Please design the inboard side plate of a two-wheel rocking beam for a tracked carrier, 400 a year. The beam also has an outboard plate; a 28 mm steel tube ties the two together and turns on the pivot pin.

Take the pivot as zero, x forward, y up. The wheels' 15 mm axles are at x = ±63, y = -35; each clamps your plate between its 22 mm hexagon head, inboard, and a 20 mm spacer. The wheels are 108 mm in diameter, and their rims begin 7 mm outboard of your plate's inboard face.

Your plate also limits the rocking. A fixed 16 mm steel pin crosses its plane, 42 mm above the pivot at rest. Seen from the plate, it may swing 10 degrees forward and 30 degrees back about the pivot, and must then meet a stop. The worst case is 1.2 kN on one wheel with the beam against its stop. It works in mud and among stones.

A flat plate can be beam and stop at once, so I laser-cut it from 5 mm S235, which leaves 2 mm to the wheels. It has 22 mm radii round the tube and 17 mm round the axles, joined by straight flanks, with a 20 mm fillet in the lower notch.

Two horns rise from the top, with the stop pin between them. Their inner faces are set so that the pin lands flat on them at 10 degrees forward and 30 degrees back. With the beam tilted 30 degrees, the loaded axle lies 63 cos 30 + 35 sin 30 = 72 mm out from the pivot. Its 1.2 kN makes 86 N m, or 2.06 kN on the pin at 42 mm. The contact is 9 mm above the horn's root, which is about 15 mm wide: 2060 × 9 / 188 mm³ = 99 MPa, against S235's yield of 235 MPa.

The tube's hole is 28.2 mm, which leaves a gap for the weld. The axle holes are 15.2 mm and drilled. The welded beam is powder-coated, with the tube's bore and the axle holes plugged and a 28 mm circle round each axle hole masked on both faces. A coat of 0.06 to 0.1 mm would take 0.12 to 0.2 mm of the axles' 0.2 mm play, and would creep under their clamped heads and spacers.

The model, in FreeCAD:

```python
"""Inner bogie plate."""

import math
import FreeCAD as App
import Part
from FreeCAD import Vector

WELD_GAP = 0.2
SPACER_BORE = 15.2
ARM_SWING = 20
BOGIE_HANG, ARM_FORK = 35, 42  # the pivot above the axles, and the stop pin above the pivot
BOGIE_SPAN = 126
BOGIE_T = 5
BOGIE_TILT = 10
BOGIE_TUBE_D = 28
BOGIE_RANGE = (-ARM_SWING - BOGIE_TILT, BOGIE_TILT)  # the beam's tilt on its pivot in degrees, front end up positive
STOP_D = 16


def polar(r, degrees, about=(0, 0)):
    return (about[0] + r * math.cos(math.radians(degrees)), about[1] + r * math.sin(math.radians(degrees)))


def wraps(wheels):
    """For circles (x, y, r) taken anticlockwise: the angles between which a taut band lies on each."""
    leaves = [math.degrees(math.atan2(b[1] - a[1], b[0] - a[0]) - math.acos((a[2] - b[2]) / math.dist(a[:2], b[:2]))) for a, b in zip(wheels, wheels[1:] + wheels[:1])]
    return [(leaves[k - 1], leaves[k - 1] + (leave - leaves[k - 1]) % 360) for k, leave in enumerate(leaves)]


def band(wheels):
    """The face inside that band."""
    angles = wraps(wheels)
    arcs = [[Vector(*polar(r, a, (x, y)), 0) for a in (start, (start + end) / 2, end)] for (x, y, r), (start, end) in zip(wheels, angles)]
    edges = []
    for arc, after in zip(arcs, arcs[1:] + arcs[:1]):
        edges.append(Part.Arc(*arc).toShape())
        edges.append(Part.LineSegment(arc[2], after[0]).toShape())
    return Part.Face(Part.Wire(edges))


def outline(corners, radius=0):
    """A polygonal plate with rounded corners."""
    points = [Vector(x, y, 0) for x, y in corners]
    shape = Part.Face(Part.makePolygon(points + points[:1])).extrude(Vector(0, 0, BOGIE_T))
    if radius:
        shape = shape.makeFillet(radius, [e for e in shape.Edges if e.BoundBox.ZLength > BOGIE_T / 2])
    return shape


def holes(spots):
    """Cylinders through the plate at (x, y, diameter)."""
    return [Part.makeCylinder(d / 2, BOGIE_T + 2, Vector(x, y, -1)) for x, y, d in spots]


BOGIE_AXLES = [(side * BOGIE_SPAN / 2, -BOGIE_HANG) for side in (-1, 1)]


def horn(end, side):
    """The corners of the horn that meets the stop pin at one end of the tilt, from the notch outward."""
    reach, away = ARM_FORK, 90 - end - side * 90
    flank = [polar(STOP_D / 2, away, polar(r, 90 - end)) for r in (reach - 9, reach + 6)]
    return [*flank, polar(13, away, flank[1]), (side * 30, -3)]


axle_hole = SPACER_BORE
horns = True

parts = [band([(0, 0, BOGIE_TUBE_D / 2 + 8), (*axle, 17)]).extrude(Vector(0, 0, BOGIE_T)) for axle in BOGIE_AXLES]
if horns:
    parts.append(outline(horn(BOGIE_RANGE[1], 1)[::-1] + horn(BOGIE_RANGE[0], -1), 2.5))
plate = parts[0].multiFuse(parts[1:]).removeSplitter()

# the inside corner below the pivot, where the two arms meet
corner = [e for e in plate.Edges if e.BoundBox.ZLength > BOGIE_T / 2 and all(abs(v.X) < 0.01 and v.Y < 0 for v in e.Vertexes)]
plate = plate.makeFillet(20, corner)

for hole in holes([(0, 0, BOGIE_TUBE_D + WELD_GAP)] + [(*axle, axle_hole) for axle in BOGIE_AXLES]):
    plate = plate.cut(hole)

result = plate
Part.show(result)
```
